In our pump, fixed vane discs alternate with rotor blades. Each disc is two loose half rings of 0.5 mm sheet, 102.4 mm across, pushed in from the sides. A spacer is then dropped over the rotor. It gathers the halves, holds their rims and carries the next disc.

Zero is the top of the rim below.

- The next disc must lie at 8.5 mm, within 0.02 mm.
- The ring underneath ends at -0.5 mm in a centring step, 102.8 mm across and 2 mm high.
- The ring above has a lip of 102.86 mm bore, which comes down to 7 mm.
- The housing's bore is 105 mm. The blades are 97 mm across and need 0.7 mm of room per side.

The stack is pressed together with 1.7 kN in high vacuum. Gas must not slip back behind these discs; the space there is pumped out higher up. Three go into each pump, so 3,000 a year.

Loose half discs need something that pulls them into a circle as the stack is built. The spacer does this with a lip that hangs 2 mm below its seat. The lip's mouth is tapered from 103.86 to 102.86 mm, so it catches the 102.4 mm halves and then centres on the step below.

The top has the matching step, 102.8 mm across and 2 mm high. Its shoulder lies 0.5 mm below the next lip, so the rims carry the load and the lips never touch bottom.

The bore is 98.4 mm, which gives the blades their 0.7 mm. At 104.92 mm outside, the ring slides into the housing with 0.04 mm per side. The wall has no holes, since gas could slip back through them.

The rims see 1,700/631 = 2.7 MPa, so bare 6061 is strong enough, and it is clean in vacuum. The ring is turned from tube, with 8.5 mm between its two seats.

The part in OpenSCAD (millimetres):

```openscad
// Lower spacer.

$fn = 360;

EDGE = 0.5;
BORE_R = 52.5;
FIT = 0.04;  // radial play of spigots
PITCH = 9;
SHEET_T = 0.5;
SPACER_R = 49.2;
STEP_R = 51.4;
NEST = 2;

// The lip below gathers the stator's halves with its lead-in, and centres the ring on the one beneath.
module spacer() {
    height = PITCH - SHEET_T;
    outer = BORE_R - FIT;
    lip = STEP_R + 0.03;

    rotate_extrude()
        polygon([
            // outside, upwards
            [outer, -NEST],
            [outer, height - NEST],
            [STEP_R, height - NEST],
            [STEP_R, height],
            // inside, downwards
            [SPACER_R, height],
            [SPACER_R, 0],
            [lip, 0],
            [lip, 0.7 - NEST],
            [lip + EDGE, -NEST]
        ]);
}

spacer();
```
